Three of these cut the grass under each robotic mower; at 20,000 mowers that is 60,000 a year.

- Each blade swings freely on a shoulder screw, 78 mm from the disc's axis. The shoulder is 5 mm in diameter and 1.1 mm long, between a boss and a 10 mm head.
- The tips must sweep a circle of 200 mm.
- 2,700 rpm, and the disc can be driven either way round.
- On a stone the blade must fold back and swing out again by itself.
- A dull blade is replaced by the owner, so it is a low-cost wearing part.
- Wet grass, sap and grit.

A thin flat blade cuts grass with little power and costs little to replace. I stamp it from 0.7 mm martensitic stainless, which can be hardened to hold an edge and resists sap.

It is 35 x 18 mm. The hole lies 22 mm from the tip, which gives 78 + 22 = 100 mm of radius. The remaining 13 mm leave plenty of metal behind the hole.

Both long edges are ground at 25 degrees, so the blade cuts whichever way the disc turns, and reversing the disc brings a fresh edge into use.

The hole is 5.3 mm on a 5 mm shoulder, and the blade has 0.4 mm of play along it. That keeps it swinging when dirt gets in. At 2,700 rpm its 3 g pull outward with 0.003 x 0.083 x 283² = 20 N. This brings it back after a knock, yet loads the section beside the hole to under 3 MPa.

CAD program (CadQuery, mm):

```python
"""Blade."""

import math
import cadquery as cq

BLADE_L = 35
BLADE_W = 18
BLADE_T = 0.7
BLADE_REACH = 22


def tan(angle):
    return math.tan(math.radians(angle))


BLADE_HOLE, BLADE_BEVEL = 5.3, 25

half, land = BLADE_W / 2, BLADE_T / tan(BLADE_BEVEL)
blade = (
    cq.Workplane("YZ")
    .workplane(offset=BLADE_REACH - BLADE_L)
    .polyline([(-half, 0), (half, 0), (half - land, BLADE_T), (land - half, BLADE_T)])
    .close()
    .extrude(BLADE_L)
    .faces("<Z")
    .workplane(origin=(0, 0, 0))
    .hole(BLADE_HOLE)
)

result = blade
```
